We need the pinion that takes a servo motor's torque to the first gear of a robot's waist.

Measure from the lower face of its bearing, upward positive. The bearing is 50 x 80 x 16 and is held on the pinion by a circlip above it. A lip seal for a 50 mm shaft runs from 21 to 29 mm. The motor's shaft is 35 mm across with a 10 mm key. It enters from above and ends at 42 mm; the motor's face is at 121. The motor must lift off and leave the pinion behind.

The mating gear has 98 teeth of module 2.5, is 20 mm wide (from -50 to -30 mm) and runs at 150 mm centres in grease. The pinion is fitted downward through a 63 mm bore. Peak torque is 62 N m and top speed 3,700 rpm. 360 a year.

Centres of 150 mm at module 2.5 make 120 teeth in all, so the pinion has 22. Its tip diameter is 60 mm, which passes the 63 mm bore. The teeth are 24 mm wide, 2 mm past the gear at each end.

The tangential tooth force is 62 / 0.0275 = 2,250 N. Over 20 mm at module 2.5, with a form factor of about 2.8, that is some 126 N/mm² at the root. I use 16MnCr5, turned, hobbed and case-hardened for wear at this speed, with the tooth flanks, the bearing seat and the seal's track ground, the track without lead.

A 57 mm collar stops the bearing. The 50 mm journal runs on upward under the seal and forms the socket for the motor's shaft, a sliding fit with a keyway. The keyway leaves 3.6 mm of wall at its corners. A broach can't pass the socket's floor, so the keyway is slotted, and the tool runs out into the relief at the socket's foot. The keyway's corners reach 42.8 mm, so in a relief of 42.4 mm the tool would still run into 0.2 mm of steel at each corner. I have the relief turned to 43 mm before the keyway is cut, which leaves 3.5 mm of wall there, the thinnest place. A 14.5 mm hole runs down through the teeth to let the chips out. An M16 x 1.5 plug closes it against grease.

CAD program (FreeCAD, mm):

```python
"""Waist pinion. Z points up from the robot's floor; the bearing's lower face, from which the brief measures, lies at z = 410."""

import math
import FreeCAD as App
import Part
from FreeCAD import Vector

MOTOR_Z = 531
MODULE = 2.5
PINION_TEETH = 22
GEAR_Z = 360
GEAR_W = 20
Z = Vector(0, 0, 1)
MOTOR_SHAFT_L = 79
MOTOR_KEY = 10


def polar(r, angle, z):
    return Vector(r * math.cos(math.radians(angle)), r * math.sin(math.radians(angle)), z)


DRAIN, DRAIN_PITCH, DRAIN_L = 16, 1.5, 10  # drain plugs

SLIP = 0.015
PRESS = 0.008
PINION_BEARING = (50, 80, 16)
PINION_BEARING_Z = 410
PINION_TOP, PINION_END = 500, MOTOR_Z - MOTOR_SHAFT_L - 2  # the pinion's own bearing locates it; it slides on the motor's key
CLIP_GROOVE, CLIP_THICKNESS = 47, 2  # diameter at the groove's floor
PINION_CLIP_Z = PINION_BEARING_Z + PINION_BEARING[2]
BACKLASH = 0.12
TOOTH_LEAD = 2.5

PINION_TEETH_Z = (GEAR_Z - 2, GEAR_Z + GEAR_W + 2)
TIP_R = MODULE * (PINION_TEETH / 2 + 1)
SEAT_R = PINION_BEARING[0] / 2 + PRESS
BORE_R = 17.5 + SLIP
PINION = [
    (0, PINION_TEETH_Z[0]),
    (TIP_R - TOOTH_LEAD, PINION_TEETH_Z[0]),
    (TIP_R, PINION_TEETH_Z[0] + TOOTH_LEAD),
    (TIP_R, PINION_TEETH_Z[1]),
    (23, PINION_TEETH_Z[1]),
    (23, PINION_BEARING_Z - 7),
    (28.5, PINION_BEARING_Z - 7),
    (28.5, PINION_BEARING_Z),
    (SEAT_R, PINION_BEARING_Z),
    # the circlip's groove
    (SEAT_R, PINION_CLIP_Z),
    (CLIP_GROOVE / 2, PINION_CLIP_Z),
    (CLIP_GROOVE / 2, PINION_CLIP_Z + CLIP_THICKNESS + 0.15),
    (SEAT_R, PINION_CLIP_Z + CLIP_THICKNESS + 0.15),
    (SEAT_R, PINION_TOP - 1.5),
    (SEAT_R - 1.5, PINION_TOP),
    (BORE_R + 1, PINION_TOP),
    (BORE_R, PINION_TOP - 1),
    # the relief at the socket's foot clears the keyway's corners, which reach a radius of 21.4
    (BORE_R, PINION_END + 5),
    (21.5, PINION_END + 5),
    (21.5, PINION_END),
    (0, PINION_END),
]
KEYWAY_TO = 20.8  # DIN 6885, 10 x 8 key on a 35 shaft


def tooth_gaps(teeth, z0, z1):
    """The gaps that a 20 degree hob leaves; a tooth stands on +X."""
    pitch, pressure = MODULE * teeth / 2, math.radians(20)
    base, root, tip = pitch * math.cos(pressure), pitch - 1.25 * MODULE, pitch + MODULE + 0.5

    def involute(r):
        a = math.acos(min(base / r, 1))
        return math.tan(a) - a

    def half(r):
        return math.degrees(math.pi / 2 / teeth + BACKLASH / 2 / pitch + involute(r) - involute(pitch))

    start = max(base, root + 0.4 * MODULE)
    right, left = [[polar(r, 180 / teeth + way * half(r), z0) for r in (start, (start + tip) / 2, tip)] for way in (-1, 1)]
    feet = [polar(root, 180 / teeth + way * (half(start) - math.degrees(0.18 * MODULE / root)), z0) for way in (-1, 1)]
    edges = [
        Part.Arc(right[0], right[1], right[2]).toShape(),
        Part.makeLine(right[2], left[2]),
        Part.Arc(left[2], left[1], left[0]).toShape(),
        Part.makeLine(left[0], feet[1]),
        Part.makeLine(feet[1], feet[0]),
        Part.makeLine(feet[0], right[0]),
    ]
    gap = Part.Face(Part.Wire(edges)).extrude(Z * (z1 - z0))
    return [gap.rotated(Vector(0, 0, 0), Z, 360 * k / teeth) for k in range(teeth)]


# the half section stands in the middle of a tooth gap, so that the seam falls in the gap and in the keyway
section = Part.Face(Part.makePolygon([Vector(r, 0, z) for r, z in PINION + PINION[:1]]))
section = section.rotated(Vector(0, 0, 0), Z, 180 / PINION_TEETH)
pinion = section.revolve(Vector(0, 0, 0), Z, 360)
pinion = pinion.cut(tooth_gaps(PINION_TEETH, *PINION_TEETH_Z))

keyway = Part.makeBox(KEYWAY_TO, MOTOR_KEY, PINION_TOP - PINION_END, Vector(0, -MOTOR_KEY / 2, PINION_END + 2))
pinion = pinion.cut(keyway)

# the way out for the chips of the keyway, plugged
foot = Z * PINION_TEETH_Z[0]
grease_way = Part.makeCylinder((DRAIN - DRAIN_PITCH) / 2, PINION_END - PINION_TEETH_Z[0], foot)
grease_drain = Part.makeCylinder(DRAIN / 2, DRAIN_L + 4, foot)
pinion = pinion.cut(grease_way).cut(grease_drain)

result = pinion
Part.show(result)
```
